Please design the wheel for a trolley that carries hay under a barn roof. Four wheels hang it from a steel track 57 to 60 mm wide, two on each side.

Measure from the shoulder of the wheel's fixed axle, which lies 37 mm out from the track's middle. The journal runs inward from there: 15.85 mm in diameter and 23.6 mm long, ending at a 22 mm head. The axle's centre is 38 mm above the running surface. The trolley's frame is 3 mm outboard of the shoulder, except for a 30 mm boss round the axle, whose face is flush with the shoulder and stops the wheel's hub.

The wheel must turn freely, keep the trolley on the track by the track's edges, and carry up to 2.1 kN. Chaff and damp get everywhere, and the farmer has only an oil can. Quantity: 20,000 a year.

An axle 38 mm above the track fixes the tread at 76 mm. The flange goes outboard, where it guides on the track's edge. Its inner face is 6 mm from the shoulder, so with the end play taken up it is still 30.4 mm from the middle, and a 60 mm track fits. At 95 mm across, it reaches 9.5 mm below the running surface.

Sand-cast iron suits a spoked wheel at 20,000 a year. Seven drafted spokes, 7 mm thick, join the rim to a 28 mm hub. Tread, flange, bore and both hub ends are then turned.

The 16 mm bore runs directly on the journal with 0.15 mm of play: 2,100 N over 15.85 × 23 mm is 5.8 MPa. The 23 mm hub leaves 0.6 mm of end play. A slanting 4 mm hole brings oil to the bore from the open inboard side.

The part in CadQuery (millimetres):

```python
"""Track wheel."""

from math import cos, radians, sin
import cadquery as cq

DRAFT, STOCK, EDGE_R = 2, 2, 2  # foundry draft in degrees; metal left on faces that are machined; cast edges
OIL_D = 4
OIL_L = 12
OIL_SLANT = 25
WHEEL_OIL_Z = 14.5
FLANGE_D, FLANGE_FROM, FLANGE_TO, WHEEL_RIM_D = 95, 1, 6, 67
WHEEL_SPOKES, WHEEL_SPOKE_W, WHEEL_PARTING = 7, 11, FLANGE_TO + STOCK
TREAD_D, WHEEL_W, WHEEL_HUB_D, WHEEL_HUB_L, WHEEL_BORE = 76, 22, 28, 23, 16
SPOKE_T, HUB_RING = 7, 4.5  # spoke thickness, and the web round the hub


def outline(corners):
    """A face through corners (x, y, radius)."""
    points = [(x, y) for x, y, _ in corners]
    face = cq.Sketch().polygon(points + points[:1])
    for x, y, r in corners:
        if r:
            face = face.vertices(cq.selectors.NearestToPointSelector((x, y, 0))).fillet(r).reset()
    return face


def spokes(count, width, hub_d, rim_d):
    """A spoked web, drafted both ways from z = 0."""
    windows = (
        cq.Sketch()
        .circle(rim_d / 2 - 0.8)
        .circle(hub_d / 2 + HUB_RING, mode="s")
        .parray(rim_d / 2, 0, 360, count)
        .rect(rim_d, width, mode="s")
        .reset()
        .vertices()
        .fillet(width / 7)
        .reset()
    )
    openings = cq.Workplane("XY").placeSketch(windows).extrude(SPOKE_T / 2, taper=-DRAFT)
    return (
        cq.Workplane("XY")
        .circle(rim_d / 2 + 4)
        .extrude(SPOKE_T / 2)
        .cut(openings)
        .faces(">Z")
        .edges()
        .fillet(EDGE_R)
        .mirror("XY", union=True)
    )


def hub_roots(wheel, hub, middle):
    """The two circles where a wheel's web meets its hub."""
    return wheel.edges("%CIRCLE").filter(
        lambda edge: abs(edge.radius() - hub) < 1 and abs(abs(edge.Center().z - middle) - SPOKE_T / 2) < 0.1
    )


def oil_way(bore, z):
    """Where an oil hole starts inside a hub's bore; it slants out past the rim."""
    return cq.Plane(
        origin=(bore / 3, 0, z),
        xDir=(0, 1, 0),
        normal=(cos(radians(OIL_SLANT)), 0, sin(radians(OIL_SLANT))),
    )


flange, tread, rim, hub = FLANGE_D / 2, TREAD_D / 2, WHEEL_RIM_D / 2, WHEEL_HUB_D / 2

tyre = (
    cq.Workplane("XZ")
    .placeSketch(outline([
        (rim, WHEEL_PARTING, 0), (rim + 2.5, FLANGE_FROM, 2.5), (flange, FLANGE_FROM, EDGE_R), (flange, FLANGE_TO, 0),
        (tread, FLANGE_TO, 0.8), (tread, WHEEL_W, 1.5), (rim + 0.5, WHEEL_W, 1.5),
    ]))
    .revolve(360, (0, 0, 0), (0, 1, 0))
)
boss = (
    cq.Workplane("XZ")
    .polyline([(0, 0), (hub - 1, 0), (hub, WHEEL_PARTING), (hub - 1, WHEEL_HUB_L), (0, WHEEL_HUB_L)])
    .close()
    .revolve(360, (0, 0, 0), (0, 1, 0))
)
wheel = (
    spokes(WHEEL_SPOKES, WHEEL_SPOKE_W, WHEEL_HUB_D, WHEEL_RIM_D)
    .translate((0, 0, WHEEL_PARTING))
    .union(tyre)
    .union(boss)
)
wheel = hub_roots(wheel, hub, WHEEL_PARTING).fillet(EDGE_R)

wheel = wheel.cut(cq.Workplane("XY").circle(WHEEL_BORE / 2).extrude(2 * WHEEL_HUB_L, both=True))
wheel = wheel.cut(cq.Workplane(oil_way(WHEEL_BORE, WHEEL_OIL_Z)).circle(OIL_D / 2).extrude(OIL_L))

result = wheel
```
